This plate is the foot of a gantry pedestal and joins its hollow welded lower half to the floor screws. Take the plate's centre as datum. Four M24 levelling screws stand at (±265, ±290) mm, with 44 mm washers on top. The hollow foot stands on the upper face: an octagon, 520 × 554 mm inside, its corners cut back 42 mm each way, with 8 mm walls. The foot must be able to breathe and drain downward while it is welded and coated.

The worst case is the machine's crossbeam running into its end stop. The pedestal then brings 10 kN down at y = −100 and 3.5 kN along x at 1,500 mm height, which puts up to 8.3 kN on one screw. Dry workshop floor. We need 160 a year.

The load enters at four corner screws and leaves through the foot's walls, so the plate works as four short brackets. Each screw is about 34 mm outside the wall of a cut corner, where the plate is some 154 mm wide. At 20 mm thick the bending stress is 8,300 × 34 / (154 × 20²/6) = 27 MPa. That is low for S235, which also welds readily to the foot.

The outline, 590 × 640 mm, leaves 30 mm from each hole's centre to the edges, enough for a 44 mm washer. The corner radius is also 30, so it runs concentric with the hole. The screw holes are 26 mm, which gives the M24 screws some play when the pedestal is set over them.

A 200 mm hole in the middle lets the hollow foot breathe and drain, and is far from the loaded corners. The plate is flat, so the laser cuts outline and all holes in one go. It is painted with the pedestal.

The part in CadQuery (millimetres):

```python
"""Base plate."""

import cadquery as cq

CLEAR = {4: 4.5, 5: 5.5, 6: 6.6, 8: 9, 10: 11, 12: 13.5, 16: 17.5, 24: 26}  # clearance holes, ISO 273

BASE_X = 590
BASE_Y = 640
BASE_T = 20
BASE_R = 30
BASE_VENT_D = 200
FEET = (530, 580)
FOOT_THREAD = 24

result = (
    cq.Workplane("XY")
    .rect(BASE_X, BASE_Y)
    .extrude(BASE_T)
    .edges("|Z")
    .fillet(BASE_R)
    .faces(">Z")
    .workplane(origin=(0, 0, BASE_T))
    .hole(BASE_VENT_D)
    .faces(">Z")
    .workplane(origin=(0, 0, BASE_T))
    .rarray(*FEET, 2, 2)
    .hole(CLEAR[FOOT_THREAD])
)
```
